Last joint of a solder nozzle: it holds the wire's guide pipe and lets the user swing it towards a soldering tip. Datum: pivot axis, and the face of the plate that it swings on.
- Plate: 3.5 mm thick, tapped M3 at the pivot.
- Pipe: 3 mm outside, crossing 12.5 mm below the pivot, its axis 2.5 mm in front of the plate. It must slide for setting, then lock without being crushed.
- Swing: about 11° each way from a rest position 15° off upright, then locked.
- The work lies 18.5 mm below the pivot and must not be touched at rest.
- The tip, at up to 500 °C, is 19 mm to the side; expect flux and solder splashes.
- Both locks by hex key from the front.
- 500 a year.

Next to a 500 °C tip with flux about, stainless 303 is the safe choice. The link is milled from bar, reamed for the pipe and slit last.

It is 6.4 mm wide and ends 16 mm below the pivot. That leaves 2 mm of metal under the pipe and, at 15°, 2.7 mm over the work.

A 0.5 mm slit runs up from the lower end through the pipe's bore, so one M3 screw closes the bore round the pipe. The slit lies 0.75 mm in front of the pipe's axis, which leaves 3 mm of thread behind it. The screw sits between hinge and pipe, so the pipe gets only about 0.4 of its force, which is gentle on a thin wall.

At the pivot the link is 1 mm thinner. An M3 × 8 screw on a spring washer then reaches 3 mm into the plate.

The model, in FreeCAD:

```python
"""Nozzle link, drawn upright, not at its 15 degrees of rest. The origin lies on the pivot axis, level with the pipe's axis:
2.5 mm in front of the plate's face. y points up, z to the front."""

import math

import FreeCAD as App
import Part
from FreeCAD import Vector

CLEARANCE = {2: 2.2, 2.5: 2.9, 3: 3.4, 4: 4.5, 6: 6.6}
LEAD = 0.3
REAM_OVER = 0.03
LINK_W = 6.4
LINK_Z = (-2.5, 3.1)
LINK_L = 16
LINK_SCREW = (-1.8, -6.8)
LINK_SLIT, LINK_SLIT_END, LINK_SLIT_Z, LINK_EYE_Z, LINK_EYE_END = 0.5, -3, 0.75, 2.1, -3.4
PIPE_D = 3
PIPE_DROP = 12.5
UP = Vector(0, 0, 1)
DOWN = Vector(0, 0, -1)
RIGHT = Vector(1, 0, 0)


def about(middle, width):
    return middle - width / 2, middle + width / 2


def block(x, y, z):
    """A box between two values on each axis."""
    return Part.makeBox(x[1] - x[0], y[1] - y[0], z[1] - z[0], Vector(x[0], y[0], z[0]))


def boss(at, way, d, length):
    return Part.makeCylinder(d / 2, length, Vector(*at), way)


def cone(at, way, d0, d1, length):
    return Part.makeCone(d0 / 2, d1 / 2, length, Vector(*at), way)


def hole(shape, at, way, d, depth, lead=0):
    shape = shape.cut(boss(at, way, d, depth))
    if lead:
        shape = shape.cut(cone(at, way, d + 2 * lead, d, lead))
    return shape


def link_outline(x, y):
    """A slanted arm with a round eye at the origin, running into an upright leg below the screw."""
    r = LINK_W / 2
    z = LINK_Z[0]
    a = math.atan2(-x, -y)  # slant of the arm
    c, s = r * math.cos(a), r * math.sin(a)
    eye_left = Vector(-c, s, z)
    eye_right = Vector(c, -s, z)
    arm_left = Vector(x - c, y + s, z)
    leg_left = Vector(x - r, y, z)
    leg_right = Vector(x + r, y - r * math.tan(a / 2), z)
    arm_mid = Vector(x - r * math.cos(a / 2), y + r * math.sin(a / 2), z)
    foot_left = Vector(x - r, -LINK_L, z)
    foot_right = Vector(x + r, -LINK_L, z)
    return Part.Wire([
        Part.Arc(eye_right, Vector(s, c, z), eye_left).toShape(),
        Part.LineSegment(eye_left, arm_left).toShape(),
        Part.Arc(arm_left, arm_mid, leg_left).toShape(),
        Part.LineSegment(leg_left, foot_left).toShape(),
        Part.LineSegment(foot_left, foot_right).toShape(),
        Part.LineSegment(foot_right, leg_right).toShape(),
        Part.LineSegment(leg_right, eye_right).toShape(),
    ])


x, y = LINK_SCREW
p = Part.Face(link_outline(x, y)).extrude(Vector(0, 0, LINK_Z[1] - LINK_Z[0]))
p = p.cut(block(about(0, 2 * LINK_W), (LINK_EYE_END, LINK_W), (LINK_EYE_Z, LINK_Z[1])))
p = hole(p, (x - LINK_W / 2, -PIPE_DROP, 0), RIGHT, PIPE_D + REAM_OVER, LINK_W, LEAD)
p = p.cut(block(about(0, 2 * LINK_W), (-LINK_L, LINK_SLIT_END), about(LINK_SLIT_Z, LINK_SLIT)))
p = hole(p, (0, 0, LINK_EYE_Z), DOWN, 3.2, LINK_EYE_Z - LINK_Z[0])
p = hole(p, (x, y, LINK_SLIT_Z), UP, CLEARANCE[3], LINK_Z[1] - LINK_SLIT_Z)
p = hole(p, (x, y, LINK_SLIT_Z), DOWN, 3, LINK_SLIT_Z - LINK_Z[0])

result = p.removeSplitter()
Part.show(result)
```
